Two rails run lengthwise under a robot's equipment box and pass its weight to four M10 bolts in the vehicle below. Measured from mid-length, each rail fits between 30 mm cross bars whose inner faces are at 425 mm each way, level with them top and bottom. The bolts stand at 305 mm each way, each in a round sleeve of 21.8 mm that must pass right through the rail and be held by it. An equipment tray lies on top, with M5 screws at the middle and 380 mm each way; their blind threaded inserts need 7 mm holes. A person leaning on the box brings 330 N down at a rail's end, 440 mm from the middle. 60 rails go into a year's robots.

To lie level with its neighbours the rail is 30 mm square tube, here 6063-T6 with a 3 mm wall, sawn to 850 mm and TIG-welded between the cross bars.

The sleeves ask most of it. A 22 mm hole through both the top and bottom walls takes a sleeve with 0.1 mm a side, and a weld at each wall holds it, so the bolt clamps the sleeve and never crushes the tube. That hole is also the weakest section. The leaning load gives 330 × 135 mm = 45 N m there, and the remaining metal has a modulus of about 870 mm³: 51 MPa, without counting the sleeve. Welded 6063 still keeps about 65 MPa.

The three 7 mm holes for the inserts go through the top wall only. The middle one is drilled before welding: the cross bars and the sleeves' welds close the tube, and without a way out its hot air would blow through the last weld. The outer two are drilled after welding, so that they fit the tray and not the weld's shrinkage.

The part in FreeCAD (millimetres):

```python
"""Frame bottom rail. Its length runs along z, from the middle, and its top faces +x."""

import FreeCAD as App
import Part
from FreeCAD import Vector

CASTER_Y = 305
TUBE, STEEL_WALL, TUBE_R = 30, 2, 3
POST_Y = 440
FRAME_WALL = 3
SLEEVE_D = 22
RIVNUT_D = 7
TRAY_SCREW_Y = (-380, 0, 380)
SIDES = (1, -1)


def rounded_bar(size, r, z0, z1):
    h = size / 2
    c = h - r
    up = Vector(0, 0, 1)
    wire = Part.Wire([
        Part.makeLine(Vector(h, -c, z0), Vector(h, c, z0)),
        Part.makeCircle(r, Vector(c, c, z0), up, 0, 90),
        Part.makeLine(Vector(c, h, z0), Vector(-c, h, z0)),
        Part.makeCircle(r, Vector(-c, c, z0), up, 90, 180),
        Part.makeLine(Vector(-h, c, z0), Vector(-h, -c, z0)),
        Part.makeCircle(r, Vector(-c, -c, z0), up, 180, 270),
        Part.makeLine(Vector(-c, -h, z0), Vector(c, -h, z0)),
        Part.makeCircle(r, Vector(c, -c, z0), up, 270, 360),
    ])
    return Part.Face(wire).extrude(Vector(0, 0, z1 - z0))


def drill(part, places, d, depth):
    """Holes down the z of each place."""
    holes = []
    for place in places:
        hole = Part.makeCylinder(d / 2, depth, Vector(0, 0, -depth))
        hole.Placement = place
        holes.append(hole)
    return part.cut(holes)


def top(z):
    """A place on the top face whose z points along +x, and whose x along +y."""
    return App.Placement(Vector(TUBE / 2, 0, z), App.Rotation(Vector(1, 1, 1), 120))


def square_tube(wall, z0, z1):
    outer = rounded_bar(TUBE, TUBE_R + wall - STEEL_WALL, z0, z1)
    inner = rounded_bar(TUBE - 2 * wall, TUBE_R - STEEL_WALL, z0, z1)
    return outer.cut(inner)


part = square_tube(FRAME_WALL, TUBE / 2 - POST_Y, POST_Y - TUBE / 2)
part = drill(part, [top(k * CASTER_Y) for k in SIDES], SLEEVE_D, TUBE)
part = drill(part, [top(y) for y in TRAY_SCREW_Y], RIVNUT_D, FRAME_WALL)

result = part
Part.show(result)
```
